A robot's cast base is open underneath. A loose coil of cables lies inside and winds and unwinds as the robot swings. The opening needs a floor.

Positions are from the swing axis, x forward, heights from the ground.
- The opening is a circle of 321 mm radius. A channel 259 mm wide joins it at the back and ends at x = −595, with corners of 20 mm radius.
- Seven cast ribs end 10 mm above the ground, each with an M6 tap facing down: five at 303 mm radius, at 0°, ±60° and ±120°, and two at x = −540, y = ±117.
- Carry about 3 kg of cable, which slides on the upper face.
- Wash water that gets in must run out again.
- Nothing may touch the ground.
- It must come off from below for work on the cables.
- 200 a year.

Cables rub on this floor in the wet, so I want a bare surface that neither rusts nor sheds paint: stainless 304, passivated. The load is only 30 N of cable and 45 N of the sheet's own weight, spread over seven supports, and 1.5 mm sheet is strong enough, though its middle sags by about 2 mm.

The part is one flat laser-cut blank. Its outline follows the opening, a disc of about 318 mm radius with a tongue 252 mm wide to the rear, and stays 3 to 6 mm inside the casting. That gap drains the water at the edge, so the sheet needs no seal, and the rough casting cannot foul its edge.

The gap alone does not empty the sagging middle: without holes, a puddle up to 2 mm deep, about 0.3 litres, stays there under the cables. So five 12 mm holes on the centre line, at x = 150, 0, −150, −300 and −450, drain it. Their upper edges are rounded to 0.5 mm for the cables.

Seven 6.6 mm holes match the taps. The sheet's underside is 8.5 mm above the ground, which leaves 5 mm under a low M6 button head.

The model, in build123d:

```python
"""Base pan. The origin is on the swing axis at the sheet's underside, 8.5 mm above the ground."""

import math
from collections import namedtuple
from build123d import *

Z = Vector(0, 0, 1)
SIDES = (-1, 1)  # toward -y, toward +y
Drilling = namedtuple("Drilling", "at out d depth kind", defaults=["drill"])


def eye(x, y, r):
    """A circle that an outline wraps; the other nodes of an outline are corners (x, y, radius)."""
    return x, y, 0, r


def polar(r, angle):
    return r * math.cos(math.radians(angle)), r * math.sin(math.radians(angle))


BASE_REAR = -620
BASE_WALL = 20
TUNNEL_HALF = 150
PAN_UP, PAN_THICK, PAN_HALF = 10, 1.5, TUNNEL_HALF - BASE_WALL - 4
BASE_PAN = [(BASE_REAR + 28, -PAN_HALF, 20), (-291, -PAN_HALF, 6), *(eye(*polar(4, angle), 314) for angle in (-90, 0, 90)), (-291, PAN_HALF, 6), (BASE_REAR + 28, PAN_HALF, 20)]
PAN_RIBS = [*(Rot(0, 0, angle) * Pos(303, 0, PAN_UP) for angle in range(-120, 121, 60)), *(Pos(-540, 117 * s, PAN_UP) * Rot(0, 0, 90 * s) for s in SIDES)]
PAN_TAPS = [Drilling(rib.position, -Z, 6, 14, "tap") for rib in PAN_RIBS]
PAN_POINTS = [(h.at.X, h.at.Y) for h in PAN_TAPS]
PAN_DRAINS, PAN_DRAIN_D, PAN_DRAIN_EDGE = [(x, 0) for x in (150, 0, -150, -300, -450)], 12, 0.5  # they empty the sagging middle


def bends(nodes):
    """An anticlockwise outline as its bends: (start, end, centre, radius), the radius negative where it is hollow."""
    nodes = [(Vector(n[0], n[1]), n[2], n[3] if len(n) > 3 else 0) for n in nodes]
    ways = []
    for (a, _, ra), (b, _, rb) in zip(nodes, nodes[1:] + nodes[:1]):
        ways.append((b - a).normalized().rotate(Axis.Z, math.degrees(math.asin((ra - rb) / (b - a).length))))
    found = []
    for (at, r, wrap), come, go in zip(nodes, ways[-1:] + ways, ways):
        turn = math.atan2(come.cross(go).Z, come.dot(go))
        r = wrap or math.copysign(r, turn)
        centre = at if wrap else at - come * r * math.tan(turn / 2) + Z.cross(come) * r
        found.append((centre - Z.cross(come) * r, centre - Z.cross(go) * r, centre, r))
    return found


def outline(nodes):
    turns, edges = bends(nodes), []
    for (start, end, centre, r), following in zip(turns, turns[1:] + turns[:1]):
        if r:
            edges.append(Edge.make_tangent_arc(start, Z.cross(start - centre) / r, end))
        edges.append(Edge.make_line(end, following[0]))
    return Face(Wire(edges))


def plate(nodes, thick, holes=(), windows=()):
    """A flat blank with round holes (points, diameter) and windows."""
    rounds = [Wire.make_circle(d / 2, Plane((*p, 0))) for points, d in holes for p in points]
    extrude(Face(outline(nodes).outer_wire(), rounds + [outline(w).outer_wire() for w in windows]), thick, dir=Z)


with BuildPart() as part:
    plate(BASE_PAN, PAN_THICK, [(PAN_POINTS, 6.6), (PAN_DRAINS, PAN_DRAIN_D)])
    # The cables slide over the drain holes' upper edges
    fillet([e for e in part.faces().sort_by(Axis.Z)[-1].edges() if abs(e.length - math.pi * PAN_DRAIN_D) < 0.01], PAN_DRAIN_EDGE)

result = part.part
```
